Design the main housing of a toy's gearbox. Datum: the output shaft's axis at the toy's centre; positions are (forward, up), and z runs along the shaft to the toy's left.

- Gear axes: third (12.72, 0), second (11.91, 11.57), first (4.93, 20.84). Each gear turns on a 2 × 22 mm steel pin from z −20.5 to 1.5. The gears' upper ends are at z −1.2, −7.4 and −11.6.
- Wheels: 20.2 mm across on the shaft, 18.9 mm on the pins.
- Motor axis (14.54, 26.39): can 20.1 mm with flats 15.1 mm apart, one facing the first gear, from z −8.9 to 16.1. Rear bearing and terminals stick out behind.
- A clutch, 14 mm across, surrounds the shaft up to z 15.95.
- An 8.0 mm hub turns with the shaft from z 18.5 outward, at 54 rpm.
- A lid closes the side at z −18.5.
- The toy's shell holds the gearbox by a bush round the hub on each side, in forks 11 mm wide; this side's fork stands from z 17.3 to 19.2. Ribs of the shell bear on the gear chamber and the motor's cup.

The last mesh pushes with 30 N. The toy is dropped from 850 mm. 200,000 a year.

Gears this small are sensitive to centre distance, so I put the shaft's bush and all three pins' holes into one piece and one half of its mould. The core forms the gear chamber, the motor's cup, the clutch's cup and the bores for hub and pins. ABS is stiff and shrinks little, which suits that.

The chamber's wall runs 10.7 mm outside the axes and is 1.1 mm thick. After draft, that leaves 0.4 mm round the largest wheel. Deeper cups take the motor, and the clutch, 15.2 mm across at its end. The clutch cup's floor stops the clutch after 0.2 mm of play. The motor has 0.22 mm all round at its cup's mouth. That is too loose for the first mesh, so the lid has to centre the motor's front end. A window behind the motor lets its terminals out.

The pins are pressed into holes of 1.97 mm, 2.5 mm deep. Bosses round them end 0.2 mm from each gear and set its height without washers.

Past the clutch a bush of 10.6 mm carries the hub. Only its last 2.8 mm is a straight 8.1 mm bore; behind that it has draft and holds grease. Three bosses with 1.6 mm pilots take the lid's screws.

The model, in build123d:

```python
"""Gearbox case. The origin is the toy's centre, on the shaft's axis; X runs backward, so forward is -X, Y runs up, and Z to the toy's left."""

import functools
import math
from build123d import *

DRAFT = 0.7
LEAST_DRAFT = 0.55
SMALL_PILOT = 1.6
SMALL_BOSS = 4.2
PILOT_DEEP = 7.5
TRAIN = [(12.72, 180), (11.6, 86), (11.6, 53), (11.1, 150)]  # centre distance and direction, from the shaft to the motor
STAGES = [(-17.7, -15.2), (-14.5, -12), (-11.3, -7.8), (-7.1, -1.6)]  # faces of the four wheels
PINION_OVER = 0.4
PIN_D, PIN_L, PIN_Z = 2, 22, -20.5
PIN_BOSS = 4.6
END_PLAY = 0.2
LID_Z, FLOOR_Z = -18.5, -0.1
CHAMBER_R = 10.7
CASE_WALL = 1.1
CASE_SCREWS = [(-6.4, -11.3), (-23.4, 6.3), (-4, 33.6)]
CLUTCH_ROOM = 15.4
MOTOR_D = 20.1
MOTOR_FLATS = 15.1
MOTOR_BOSS = (6.1, 1.6)
MOTOR_TAGS = 6.6
PIN_PRESS = 0.03
DOG_T = 2.2
CLUTCH_WEB = 1.8
WASHER, STAKE = (8, 14, 1), (10, 1.25)  # DIN 988, and the head that is staked over it
SPRING_FITTED = 16.8
BUSH_D, BUSH_BORE, BUSH_END, BUSH_LAND = 10.6, 8.1, 23.5, 2.8


def polar(r, degrees, about=(0, 0)):
    return about[0] + r * math.cos(math.radians(degrees)), about[1] + r * math.sin(math.radians(degrees))


AXLES = [(0, 0)]  # shaft, third, second and first gear, motor
for step in TRAIN:
    AXLES.append(polar(*step, AXLES[-1]))
MOTOR_PLACE = Location(AXLES[4], TRAIN[3][1] - 90)  # a flat of the can looks at the first gear
CLUTCH_Z = STAGES[3][0] + DOG_T  # where the output gear bears on the dog
SPRING_Z = CLUTCH_Z + CLUTCH_WEB
STAKE_Z = SPRING_Z + SPRING_FITTED + WASHER[2]
CUP_Z = STAKE_Z + STAKE[1] + END_PLAY


def prism(sketch, z0, z1, draft=0.0):
    """The sketch, laid at z0 and drawn to z1; with draft it narrows on the way."""
    solids = []
    for face in sketch.faces():
        face, high = face if face.normal_at().Z > 0 else -face, (0, 0, abs(z1 - z0))
        solid = Solid.extrude_taper(face, high, draft) if draft else Solid.extrude(face, high)
        solids.append((solid if z1 > z0 else solid.mirror(Plane.XY)).moved(Pos(0, 0, z0)))
    return solids[0] if len(solids) == 1 else Part(solids)


def growth(z0, z1, draft=DRAFT):
    return abs(z1 - z0) * math.tan(math.radians(draft))


def post(d, at, tip, root, draft=DRAFT):
    """A boss or core pin along Z: d across at its tip, and wider toward its root."""
    plane = Plane((*at[:2], tip), (1, 0, 0), (0, 0, root - tip))
    return Solid.make_cone(d / 2, d / 2 + growth(tip, root, draft), abs(root - tip), plane) if draft else Solid.make_cylinder(d / 2, abs(root - tip), plane)


def lead_in(d, at, mouth, way, size=0.3):
    """The chamfer at the mouth of a hole that runs along way."""
    return Solid.make_cone(d / 2 + size, d / 2 - size, 2 * size, Plane((*at[:2], mouth), (1, 0, 0), (0, 0, way)))


def pilot(d, at, mouth, end):
    """The drafted hole for a tapping screw, with its lead-in."""
    return [post(d + 0.05 - 2 * growth(mouth, end, LEAST_DRAFT), at, end, mouth, LEAST_DRAFT), lead_in(d, at, mouth, math.copysign(1, end - mouth))]


def panel(span, corner=0.0, grow=0.0):
    """A rectangle (x0, x1, y0, y1) with round corners."""
    x0, x1, y0, y1 = span
    with BuildSketch() as sketch:
        with Locations(((x0 + x1) / 2, (y0 + y1) / 2)):
            Rectangle(abs(x1 - x0) + 2 * grow, abs(y1 - y0) + 2 * grow)
        if corner:
            fillet(sketch.vertices(), corner + grow)
    return sketch.sketch


def around(at, wide, high):
    return at[0] - wide / 2, at[0] + wide / 2, at[1] - high / 2, at[1] + high / 2


def block(span, tip, root, corner=0.0, grow=0.0, draft=DRAFT):
    """A rib, wall or pocket along Z: span at its tip, and wider toward its root."""
    return prism(panel(span, corner, grow + growth(tip, root, draft)), root, tip, draft)


def chamber(grow=0.0):
    """The outline of the gear chamber: round the shaft, the first gear, the motor and the third gear."""
    with BuildSketch() as sketch:
        Polygon(*(AXLES[k] for k in (0, 3, 4, 1)), align=None)
        offset(amount=CHAMBER_R + grow)
    return sketch.sketch


def motor_outline(grow=0.0):
    with BuildSketch() as sketch:
        Circle(MOTOR_D / 2 + grow)
        Rectangle(2 * MOTOR_D, MOTOR_FLATS + 2 * grow, mode=Mode.INTERSECT)
    return sketch.sketch


def bush_bore(side, root):
    """A straight land at the bush's end bears the hub; behind it the bore has draft, and holds grease."""
    land = side * (BUSH_END - BUSH_LAND)
    return [post(BUSH_BORE, (0, 0), side * BUSH_END, land, 0), post(BUSH_BORE, (0, 0), land, root, 1)]


def gear_pins():
    """Each compound gear's place, and the face that its pinion runs against."""
    return [(AXLES[3 - stage], STAGES[stage + 1][1] + PINION_OVER + END_PLAY) for stage in range(3)]


@functools.cache
def make_gearbox_case():
    back, end, seat = FLOOR_Z + CASE_WALL, CUP_Z + CASE_WALL, gear_pins()[2][1]
    taper = lambda sketch, z0, z1: prism(sketch, z0, z1, LEAST_DRAFT)
    with BuildPart() as hollow:
        add(taper(chamber(), LID_Z, FLOOR_Z))
        add([post(PIN_BOSS - 0.2, at, z, FLOOR_Z + 1, LEAST_DRAFT) for at, z in gear_pins()], mode=Mode.SUBTRACT)
        add([post(SMALL_BOSS, at, LID_Z - 1, FLOOR_Z + 1, LEAST_DRAFT) for at in CASE_SCREWS], mode=Mode.SUBTRACT)
        add(taper(motor_outline(0.22).moved(MOTOR_PLACE), FLOOR_Z - 0.5, CUP_Z))
        add(post(CLUTCH_ROOM - 0.2, (0, 0), CUP_Z, FLOOR_Z - 1, LEAST_DRAFT))
    with BuildPart() as case:
        add(taper(chamber(CASE_WALL), LID_Z, back))
        add(taper(motor_outline(CASE_WALL + 0.22).moved(MOTOR_PLACE), FLOOR_Z, end))
        add([post(CLUTCH_ROOM + 2 * CASE_WALL - 0.2, (0, 0), end, FLOOR_Z, LEAST_DRAFT), post(BUSH_D, (0, 0), BUSH_END, CUP_Z)])
        add([post(SMALL_BOSS, at, back, LID_Z, LEAST_DRAFT) for at in CASE_SCREWS])
        add([post(PIN_BOSS, at, PIN_Z + PIN_L + CASE_WALL, FLOOR_Z) for at, _ in gear_pins()])
        add(hollow.part, mode=Mode.SUBTRACT)
        add(bush_bore(1, CUP_Z), mode=Mode.SUBTRACT)
        add(motor_window(CUP_Z, end), mode=Mode.SUBTRACT)
        for at, z in gear_pins():
            add([post(PIN_D - PIN_PRESS, at, PIN_Z + PIN_L, seat, 0), lead_in(PIN_D - PIN_PRESS, at, seat, 1)], mode=Mode.SUBTRACT)
            if z < seat - 1:  # the boss only spaces the gear
                add(post(PIN_D + 0.2, at, seat + 0.2, z, LEAST_DRAFT), mode=Mode.SUBTRACT)
        for at in CASE_SCREWS:
            add([*pilot(SMALL_PILOT, at, LID_Z, LID_Z + PILOT_DEEP), post(SMALL_PILOT + 0.3, at, LID_Z + PILOT_DEEP + CASE_WALL, back)], mode=Mode.SUBTRACT)
    return case.part


def motor_window(z0, z1):
    """Lets out the motor's rear bearing and its two terminals."""
    return block(around((0, 0), 2 * MOTOR_TAGS + 3, MOTOR_BOSS[0] + 1), z0, z1, 2, draft=0).moved(MOTOR_PLACE)


result = make_gearbox_case()
```
